Each brush of a floor scrubber must be driven by its gear motor, yet come off by hand without a tool. Design the hub between them. Datum: the motor shaft's shoulder; distances are downward.

- Shaft: 15 mm diameter, 23 mm long, with a 5 × 5 × 18 mm key and an M6 thread in its end. A 22 mm washer goes under the screw.
- The motor's mounting screws hang to 2.7 mm above the shoulder, out to 41 mm radius.
- Brush: a hexagon socket 40.6 mm across flats and 18 mm deep, open below for the screw's head. Round it lies a flat steel ring, 50 to 76 mm in diameter, whose upper face belongs 10 mm below the shoulder.
- Torque: 5 N m steady, 12 N m peak, at 270 rpm.
- The brush weighs 0.74 kg and must stay on when lifted.
- Constantly wet with detergent. 3,000 a year.

Torque and holding are split: a hexagon drives the brush, and magnets hold it up by its steel ring. A pull then takes it off.

The hub is turned from 6061-T6, then milled, broached and anodised against the wet. A flange 78 mm across and 10 mm thick puts the brush's ring at its height. Below it a hexagon, 40 mm across flats and 14 mm long, enters the socket with 0.6 mm of play. Its lower edge is chamfered by 1 mm to find the way in.

Three seats for 12 mm magnets, 4 mm deep, lie in the flange's lower face on a 62 mm circle. There the magnets face the ring. They stand opposite the hexagon's flats and clear them by 5 mm.

The hub is 24 mm long, 1 mm more than the shaft, so the end washer clamps the hub and not the shaft. At peak torque the key presses with 12,000 / 7.5 = 1,600 N on 18 × 2 mm, or 44 MPa.

The model, in OpenSCAD:

```openscad
// Brush hub. The shaft is the z axis; z is the height over the floor, and the shaft's shoulder lies at z = 52.

$fn = 96;
eps = 0.01;

SHAFT_D = 15;
HUB_D = 78;
HUB_Z = [28, 52];
HUB_FLANGE_Z = 42;
HUB_HEX = 40;  // across flats
MAGNET_PCD = 62;

MAGNETS = [30, 150, 270];  // angles on the pitch circle
MAGNET_SEAT = [12.1, 4];   // diameter, depth
KEYWAY = [9.8, 5.06];      // reach from the axis, width
HUB_LEAD_IN = 0.5;
HEX_CHAMFER = 1;

low = HUB_Z[0];
high = HUB_Z[1];

module flange() {
    translate([0, 0, HUB_FLANGE_Z])
        cylinder(h = high - HUB_FLANGE_Z, d = HUB_D, $fn = 192);
}

module hexagon() {
    corner_r = HUB_HEX / 2 / cos(30);
    chamfered_r = (HUB_HEX / 2 - HEX_CHAMFER) / cos(30);

    hull() {
        translate([0, 0, low])
            cylinder(h = HEX_CHAMFER, r1 = chamfered_r, r2 = corner_r, $fn = 6);
        translate([0, 0, low + HEX_CHAMFER])
            cylinder(h = HUB_FLANGE_Z - low - HEX_CHAMFER + 1, r = corner_r, $fn = 6);
    }
}

module bore() {
    r = SHAFT_D / 2;

    rotate_extrude()
        polygon([
            [0, low - eps],
            [r, low - eps],
            [r, high - HUB_LEAD_IN],
            [r + HUB_LEAD_IN + eps, high + eps],
            [0, high + eps]
        ]);
}

// DIN 6885, 5 D10
module keyway() {
    translate([0, -KEYWAY[1] / 2, low - eps])
        cube([KEYWAY[0], KEYWAY[1], high - low + 2 * eps]);
}

module magnet_seats() {
    for (a = MAGNETS)
        rotate([0, 0, a])
            translate([MAGNET_PCD / 2, 0, HUB_FLANGE_Z - eps])
                cylinder(h = MAGNET_SEAT[1] + eps, d = MAGNET_SEAT[0]);
}

difference() {
    union() {
        flange();
        hexagon();
    }
    bore();
    keyway();
    magnet_seats();
}
```
